A tracked robot's battery is held down by a clamp bar across its top. This part supports one end of the bar from the hull floor.

Heights are from the floor's upper face:
- Battery top at 187 mm; bar underside at 191 mm. The 4 mm between them holds a foam strip that is 6 mm thick when free.
- The bar is 8 mm thick, with a 9 mm hole for an M8 x 20 screw on the part's axis.
- The battery's side is 12 mm from that axis, the hull wall 33 mm on the other side.
- The floor is 5 mm mild steel and must stay watertight.
- Pull from the foam: 325 N. On a side slope the 22 kg battery may lean on the part with 110 N, at worst at its top edge.
- Dry interior, with vibration.
- 120 a year.

The part has to set a height and resist a small pull, so a plain length of 20 mm round S235 bar is enough. It is sawn to 191 mm and welded to the floor, which needs no hole. The bar lands on the post's top; that stops the screw from crushing the foam below 4 mm.

The 10 mm radius leaves 2 mm to the battery. If the battery leans on the top edge, 110 N x 187 mm gives 20.6 N m, or 26 MPa at the foot, even without help from the clamp bar. The pull adds about 1 MPa.

An M8 thread in the top is 17 mm deep. The screw enters 12 mm after passing the bar, so it cannot bottom. A saw's length error changes the foam's squeeze only slightly, so the ends need no turning.

The part in build123d (millimetres):

```python
"""Battery post."""

from build123d import *

PITCH = {3: 0.5, 4: 0.7, 5: 0.8, 6: 1.0, 8: 1.25, 10: 1.5, 12: 1.75, 16: 2.0}
TAP_DRILL = {3: 2.5, 4: 3.3, 5: 4.2, 6: 5.0, 8: 6.8, 10: 8.5, 12: 10.2, 16: 14.0}
DRILL_POINT = 0.3  # height of a 118 degree point over the drill's diameter
PIN_TAP_DEPTH = 17
WALL = 5
BELLY_Z = 100
FLOOR_Z = BELLY_Z + WALL
BATTERY = (360, 200, 185)
MAT_T = 2
BATTERY_Z = FLOOR_Z + MAT_T
FOAM_FITTED = 4
BAR_Z = BATTERY_Z + BATTERY[2] + FOAM_FITTED
BATTERY_POST = (20, BAR_Z - FLOOR_Z)


def drill_depth(size, depth):
    """How deep the tap drill goes for a blind thread."""
    return depth + 2 * PITCH[size]


def tapped(size, depth):
    """The room of a blind tapped hole, from z = 0 down."""
    core, bottom = TAP_DRILL[size], drill_depth(size, depth)
    points = [(0, 0), (size / 2, 0), (size / 2, -depth), (core / 2, -depth), (core / 2, -bottom), (0, -bottom - DRILL_POINT * core)]
    return Solid.revolve(Face(Wire.make_polygon([(r, 0, z) for r, z in points])), 360, Axis.Z)


with BuildPart() as post:
    with BuildSketch():
        Circle(BATTERY_POST[0] / 2)
    extrude(amount=BATTERY_POST[1])
    with Locations((0, 0, BATTERY_POST[1])):
        add(tapped(8, PIN_TAP_DEPTH), mode=Mode.SUBTRACT)

result = post.part
```
